- Job: the hot part of a U-shaped electric furnace element. It joins the lower ends of two hanging terminals and radiates at least 500 W into a chamber at 1600 °C.
- Datum: the point midway between the terminals' end faces, which lie level in one horizontal plane.
- Terminals: vertical axes 20 mm to each side of the datum. Each end is round, 6 mm across, and widens to 6.3 mm over the last 2 mm before the joint. The loop must match this and line up within 0.5 mm.
- Room: 140 mm below the datum.
- Supply: current limited to 150 A.
- Load: its own weight, hanging in use or held level during fitting.
- Surroundings: air, at times oxygen or nitrogen.
- Number: 5,000 a year.

To heat a 1600 °C chamber, the rod itself must run at about 1700 °C in air. MoSi2 of the high-purity 1800 °C grade stands that under its own silica skin, and at an emissivity of about 0.7 I rate it at 11.4 W/cm².

The shape is one round 6 mm rod: two straight 97 mm legs and a half circle of 20 mm centre-line radius, which the 40 mm spacing sets. It reaches 120 mm down. The 257 mm of rod has 48.4 cm² of surface and gives 552 W. At 3.7 Ω·mm²/m it has 33.6 mΩ, so it draws 128 A.

It is extruded as a straight rod, which suits a constant round section, then fired, and bent to the hairpin at about 1600 °C, where MoSi2 is plastic. The two end faces are then ground level for butt welding. The last 2 mm of each leg swells to 6.3 mm, the upset that the weld leaves.

Held level, the loop weighs 0.40 N at 64 mm from the joints. That is 0.6 MPa in each leg, against a cold strength of 450 MPa.

The part in build123d (millimetres):

```python
"""Heating loop. The hairpin as welded. The origin is the brief's datum, and +Y points up."""

from build123d import *

ROD_D = 6
SPACING = 40
HEATING_L = 120         # outside of the bend to the welds
BEND_R = SPACING / 2
LEG_L = HEATING_L - BEND_R - ROD_D / 2
WELD_D = 6.3            # the upset that the butt welder raises on the plain rods
SWELL_L = 2             # to each side of the seam
ON_FACE = (Align.CENTER, Align.CENTER, Align.MIN)


def hairpin():
    """The plain bent rod in the XY plane, its ends on y = 0."""
    with BuildPart() as rod:
        with BuildLine():
            leg = Line((-BEND_R, 0), (-BEND_R, -LEG_L))
            bend = JernArc(leg @ 1, leg % 1, BEND_R, 180)
            Line(bend @ 1, (BEND_R, 0))
        with BuildSketch(Plane.XZ):
            with Locations((-BEND_R, 0)):
                Circle(ROD_D / 2)
        sweep()
    return rod.part


with BuildPart() as loop:
    add(hairpin())
    with Locations(Plane.XZ), GridLocations(SPACING, 0, 2, 1):
        Cone(WELD_D / 2, ROD_D / 2, SWELL_L, align=ON_FACE)

result = loop.part
```
